Design the lower shell of a 1 m uncrewed survey boat, 150 a year. It must float 40 kg at under 150 mm draught and survive being dragged over stones in salt water and sun. Measure from the keel plane, the centreline and a stern datum. A deck skirt surrounds the rim from 186 to 206 mm up with a glue gap of 1.5 mm at the rim, widening to 2.9 at the skirt's foot; at the rim the hull's half-breadth is 252 mm at 8 ahead, 261 at 450, 235 at 748, 122 at 946 and 34 at 1018. Through the stern pass two level 70 mm tunnels, 112 mm off centre and 52 up, each in a 10 mm thick collar bonded inside the stern, with two 6 mm barrels 44 mm to either side. Their flanges lean 3°, top aft. Two 8 mm water outlets sit 200 off centre and 164 up, and a 12 mm drain on the centreline 22 up. The bottom takes two flush grilles, 60 x 140 mm, centred 112 off and 208 ahead, and a 177 mm bore instrument tube at 397.

Forty kilos at shallow draught calls for a broad, flat bottom: 0.24 m² at the keel, widening to 0.42 m² at a chine about 130 mm up. I form it from ASA sheet, which stands sunlight and takes glue, with a 2.6 mm mean wall. One forming tool suits 150 a year far better than an injection mould of this size.

The sheet is drawn keel up over a raised tool. The inside, where ducts, tube and tunnels are bonded, comes out exact, and the bottom touches first and stays thickest where stones scrape it. The upper sides and transom lean 3°, so the shell lifts off the tool and the tunnel flanges lie flat. Creases are blended, with the curve starting 7 mm from each corner line, so the sheet isn't drawn over a sharp edge.

The openings are cut afterwards. Grilles get 0.5 mm all round and tunnels 70.5 mm holes. The instrument opening equals the tube's 177 mm bore, so the tube's wall stands on the hull.

The part in CadQuery (millimetres):

```python
"""Hull. Formed over a raised tool: the inside is exact, and the bottom, which touches first, comes out thickest."""

import math
import cadquery as cq

SIDES = (1, -1)  # starboard, port
WALL = 2.6
CORNER_R, CREASE = 14, 7  # corners in plan; set-back of the blend at a crease
HULL_TOP = 206
KNUCKLE_Z = 178
TRANSOM_Y, DRAFT = 8, 3
SHEER = [(252, TRANSOM_Y), (258, 250), (261, 450), (256, 620), (235, 748), (190, 858), (122, 946), (34, 1018)]
CHINE = [(243, None, 125), (248, 250, 125), (249, 450, 125), (240, 615, 127), (213, 738, 132), (165, 842, 139), (101, 924, 147), (28, 988, 154)]
KEEL = [(162, None, 0), (165, 250, 0), (164, 430, 0), (150, 570, 0), (128, 670, 0), (97, 760, 0), (62, 830, 0), (26, 878, 0)]
BACKING_T = 10
BARREL_HOLE = 6.35
GLAND_D = 12
OUTLET_X = 200
OUTLET_Z = 164
OUTLET_D = 8
DRAIN_Z = 22
POLE_Y = 397
TUBE_BORE = 177
JET_X, JET_Z = 112, 52
TUNNEL_D = 70
TRANSOM_BOLT = 44
GRILLE_W = 60
GRILLE_L = 140
GRILLE_Y = 208
GRILLE_R = 8
SLOPE = math.tan(math.radians(DRAFT))


def transom_y(z):
    return TRANSOM_Y + (HULL_TOP - z) * SLOPE


def on_transom(x, z):
    return cq.Location((x, transom_y(z), z), (1, 0, 0), 90 + DRAFT)


TRANSOM_BOLTS = [(s * TRANSOM_BOLT, 0, 0) for s in SIDES]
SPOUTS = [on_transom(s * JET_X, JET_Z) for s in SIDES]
COLLARS = [place * cq.Location((0, -(WALL + BACKING_T / 2) * SLOPE, 0)) for place in SPOUTS]  # each collar leans with the transom and is centred on the tunnel's level axis at mid-thickness, so its barrel holes meet the hull's outer face 0.4 below that axis
HULL_HOLES = [
    *[(place, TUNNEL_D + 0.5) for place in SPOUTS],
    *[(place * cq.Location(p), BARREL_HOLE) for place in COLLARS for p in TRANSOM_BOLTS],
    *[(on_transom(s * OUTLET_X, OUTLET_Z), OUTLET_D + 0.4) for s in SIDES],
    (on_transom(0, DRAIN_Z), GLAND_D + 0.4)]


def wall_holes(holes):
    return cq.Compound.makeCompound([cq.Solid.makeCylinder(d / 2, WALL + 2, cq.Vector(0, 0, -WALL - 1)).moved(place) for place, d in holes])


def stations(points):
    """Points and tangents along the starboard half of a hull line: stern corner, side, bow corner."""
    points = [cq.Vector(p) for p in points]
    side = cq.Edge.makeSpline(points)
    margin = CORNER_R / side.Length()
    run = [(side.positionAt(u), side.tangentAt(u)) for u in (margin + (1 - 2 * margin) * k / 24 for k in range(25))]

    def corner(a, way_a, b, way_b):
        reach = 0.39 * (b - a).Length
        blend = cq.Edge.makeBezier([a, a + way_a * reach, b - way_b * reach, b])
        return [(blend.positionAt(k / 4), blend.tangentAt(k / 4)) for k in range(5)]

    across = cq.Vector(1, 0, 0)
    return corner(points[0] - across * CORNER_R, across, *run[0])[:-1] + run + corner(*run[-1], points[-1] - across * CORNER_R, -across)[1:]


def ring(points):
    """A closed line round the boat through the points of its starboard half."""
    half = [cq.Edge.makeSpline(list(points[k:k + 5]), parameters=list(range(5))) for k in range(0, len(points) - 1, 4)]
    port = lambda p: cq.Vector(-p.x, p.y, p.z)
    return cq.Wire.assembleEdges([cq.Edge.makeLine(port(points[0]), points[0]), *half, cq.Edge.makeLine(points[-1], port(points[-1])), *(e.mirror("YZ") for e in half[::-1])])


def skin(rings, ruled=False):
    """The four-sided faces lofted through rings, without the end caps."""
    return [f for f in cq.Solid.makeLoft(rings, ruled).Faces() if len(f.Edges()) == 4]


def faceted(lines, cap, inset, rim_z):
    """A solid lofted through hull lines, from the flat that faces cap to the rim, with blended creases; inset moves its skin inward."""
    lines, hand = [stations(line) for line in lines], -math.copysign(1, cap.z)
    blends = []
    for k, line in enumerate(lines[:-1]):
        columns = []
        for j, (p, along) in enumerate(line):
            back = (lines[k - 1][j][0] - p).normalized() if k else along.cross(cap) * hand
            on = (lines[k + 1][j][0] - p).normalized()
            columns.append([p + (back * (1 - t) ** 2 + on * t * t) * CREASE - along.cross(on * t - back * (1 - t)).normalized() * (hand * inset) for t in (0, 0.25, 0.5, 0.75, 1)])
        blends.append(list(zip(*columns)))
    rim = [p + (b - a) * ((rim_z - p.z) / (b.z - a.z)) for p, (a, _), (b, _) in zip(blends[-1][-1], *lines[-2:])]
    bands = [[ring(row) for row in blend] for blend in blends] + [[ring(rim)]]
    faces = [cq.Face.makeFromWires(bands[0][0]), cq.Face.makeFromWires(bands[-1][0])]
    for band, following in zip(bands, bands[1:]):
        faces += skin(band) + skin([band[-1], following[0]], ruled=True)
    return cq.Solid.makeSolid(cq.Shell.makeShell(faces)).fix()


def sheer(out, z):
    """The sheer line moved outward by out, at the height z."""
    points = [cq.Vector(x, y, 0) for x, y in SHEER]
    knots = [float(sum((b - a).Length for a, b in zip(points[:k], points[1:]))) for k in range(len(points))]
    line = cq.Edge.makeSpline(points, parameters=knots)
    ways = [line.tangentAt(t, mode="parameter") for t in knots]
    points = [p + way.cross(cq.Vector(0, 0, 1)) * out for p, way in zip(points, ways)]
    for k, y in ((0, SHEER[0][1] - out), (-1, SHEER[-1][1] + out)):
        points[k] = points[k] + ways[k] * ((y - points[k].y) / ways[k].y)
    return [(p.x, p.y, z) for p in points]


def hull_body(inset=0, top=HULL_TOP):
    keel, chine = ([(x, y or transom_y(z), z) for x, y, z in line] for line in (KEEL, CHINE))
    return faceted([keel, chine, sheer((KNUCKLE_Z - HULL_TOP) * SLOPE, KNUCKLE_Z), sheer(0, HULL_TOP)], cq.Vector(0, 0, -1), inset, top)


def grille_openings(grow=0.5):
    return (
        cq.Workplane("XY")
        .pushPoints([(s * JET_X, GRILLE_Y) for s in SIDES])
        .box(GRILLE_W + 2 * grow, GRILLE_L + 2 * grow, 4 * WALL)
        .edges("|Z")
        .fillet(GRILLE_R + grow)
    )


# Its wall is drawn at its mean throughout
result = (
    cq.Workplane(obj=hull_body())
    .cut(cq.Workplane(obj=hull_body(WALL, HULL_TOP + 2)))
    .cut(grille_openings())
    .cut(cq.Workplane("XY", origin=(0, POLE_Y, 0)).cylinder(4 * WALL, TUBE_BORE / 2))
    .cut(wall_holes(HULL_HOLES))
)
```
